Three gears run in oil on the outside of a robot's wrist leg and need an enclosure. It also has to let people fill and drain the oil.

The datum is the wrist's bending axis on the leg's milled face, x toward the tool. That face is bounded by circles joined with tangents: radius 190 at (0, 0), 78 at (-290, ±60) and 71 at (-336, 0). The gears measure 162 mm across at x = 0, 222 at -186 and 90 at -336, all on y = 0, and stand up to 26 mm off the face. The iron can be tapped along a rim about 23 mm wide, except round x = -336, where a bearing housing 131 mm across lies flush with the face.

Workpieces may knock against it; no gear force reaches it. Hose water and dust are normal, at 10 to 55 °C. We need 150 a year.

The gears set the inside. A pocket 32 mm deep leaves 6 mm over them, and its 52 mm end radius leaves about 6 mm round the small gear. With a 16 mm roof the cover is 48 mm high.

It's a sand casting in A356: the shape is deep and curved, and 150 a year wouldn't pay for a metal mould. Both outline and pocket have 2 degrees of draft. A 20 mm radius round the top lets workpieces glance off.

Twelve M8 screws hold the rim, 94 to 122 mm apart, because oil has to stay in everywhere. Only across the bearing housing, where the iron can't be tapped, are two of them 192 mm apart. If warm oil and air pressed with as much as 1 bar, that end would carry about 0.1 × 200 × 100 = 2,000 N. Its wall alone, 19 mm thick and 48 mm high (175,000 mm⁴), would bend by 2,000 × 192³ / (48 × 70,000 × 175,000) = 0.02 mm, which the sealant bridges. Their seats are sunk 22 mm, so a 40 mm screw still enters the leg by 14 mm. The joint face is milled flat for sealant. Two M16×1.5 plug holes go through the roof at (-186, ±80); with the forearm and the bending axis level, one is high for filling. The other is low, but reaches only 88 mm below the axis and the pocket 164 mm, so about 76 mm of oil would stay in. To drain it, turn the wrist about the forearm until the cover faces down; both holes are then at the lowest point.

On the rough cast roof, oil would weep out under the plugs' seals. So each plug hole has a milled seat 28 mm across and 1 mm deep, measured from the roof as it's cast; that leaves 15 mm of thread.

CAD program (FreeCAD, mm):

```python
"""Far cover."""

import FreeCAD as App
import Part
from FreeCAD import Vector
import math

CLEARANCE = {3: 3.4, 4: 4.5, 5: 5.5, 6: 6.6, 8: 9, 10: 11, 12: 13.5, 16: 17.5, 20: 22, 24: 26}  # ISO 273
COUNTERBORE = {5: 9.5, 6: 11, 8: 15, 10: 18, 12: 20, 16: 26, 20: 33}  # DIN 974


def polar(radius, angle):
    return radius * math.cos(math.radians(angle)), radius * math.sin(math.radians(angle))


STOCK = 3  # on cast faces that are machined
BREAK = 0.5
LEG_CENTRES = 336

APEX = -LEG_CENTRES  # x of the small gear's axis
FAR_LEG = ((0, 0, 190), (-290, 60, 78), (APEX, 0, 71), (-290, -60, 78))
FAR_POCKET = ((0, 0, 164), (-290, 60, 52), (APEX, 0, 52), (-290, -60, 52))
FAR_COVER_T = 48
FAR_COVER_SCREWS = (*(polar(178, a) for a in (-100, -60, -20, 20, 60, 100)),
                    (-145, -151), (-145, 151), (-255, -131), (-255, 131), (-342, -96), (-342, 96))
SCREW_SIZE = 8
SCREW_GRIP = 26


def tangents(outline):
    """For each circle of an outline, the direction in which the straight to the next one touches it."""
    angles = []
    for (x0, y0, r0), (x1, y1, r1) in zip(outline, (*outline[1:], outline[0])):
        angles.append(math.degrees(math.atan2(y1 - y0, x1 - x0)
                                   - math.acos((r0 - r1) / math.hypot(x1 - x0, y1 - y0))))
    return angles


def wire_of(outline, z):
    """A run of circles (x, y, r) joined by tangents, at a height."""
    def point(circle, angle):
        x, y, r = circle
        u, v = polar(r, angle)
        return Vector(x + u, y + v, z)

    angles = tangents(outline)
    edges = []
    for i, circle in enumerate(outline):
        start, end = angles[i - 1], angles[i]
        middle = start + ((end - start) % 360) / 2
        following = outline[(i + 1) % len(outline)]
        edges.append(Part.Arc(point(circle, start), point(circle, middle), point(circle, end)).toShape())
        edges.append(Part.LineSegment(point(circle, end), point(following, end)).toShape())
    return Part.Wire(edges)


def grown(outline, by):
    return tuple((x, y, r + by) for x, y, r in outline)


def holes(spots, z, d, depth):
    """Cutters that go down from a height, and start a little above it."""
    return [Part.makeCylinder(d / 2, depth + 0.5, Vector(x, y, z - depth)) for x, y in spots]


def drafted(outline, z0, z1, edge, draft=2):
    """An outline raised with a foundry's draft, its upper rim rounded."""
    inset = (z1 - z0) * math.tan(math.radians(draft))
    body = Part.makeLoft([wire_of(outline, z0), wire_of(grown(outline, -inset), z1)], True, True)
    rim = [e for e in body.Edges if e.CenterOfMass.z > z1 - 0.01]
    return body.makeFillet(edge, rim)


def cast_far_cover():
    leg = drafted(FAR_LEG, -STOCK, FAR_COVER_T, 20)
    return leg.cut(drafted(FAR_POCKET, -STOCK, FAR_COVER_T - 16, 4))


FAR_COVER_PLUGS, PLUG_SEAT = ((-186, -80), (-186, 80)), 1  # depth of the milled seats under the plugs' seals, from the cast roof
FAR_COVER_CUTS = [
    *holes(FAR_COVER_SCREWS, FAR_COVER_T, COUNTERBORE[SCREW_SIZE], FAR_COVER_T - SCREW_GRIP),
    *holes(FAR_COVER_SCREWS, SCREW_GRIP, CLEARANCE[SCREW_SIZE], SCREW_GRIP + 0.5),
    *holes(FAR_COVER_PLUGS, FAR_COVER_T, 28, PLUG_SEAT),
    *holes(FAR_COVER_PLUGS, FAR_COVER_T - PLUG_SEAT, 16, 16 - PLUG_SEAT + 0.5),
]

# The cast joint face, milled flat
facing = Part.makeBox(700, 500, STOCK + 1, Vector(-480, -250, -STOCK - 1))
solid = cast_far_cover().cut(facing)
for tool in FAR_COVER_CUTS:
    solid = solid.cut(tool)
solid = solid.Solids[0]

# Break the outer edge of the joint face
joint = min(solid.Faces, key=lambda f: f.CenterOfMass.z)
result = solid.makeChamfer(BREAK, joint.OuterWire.Edges).Solids[0]
Part.show(result)
```
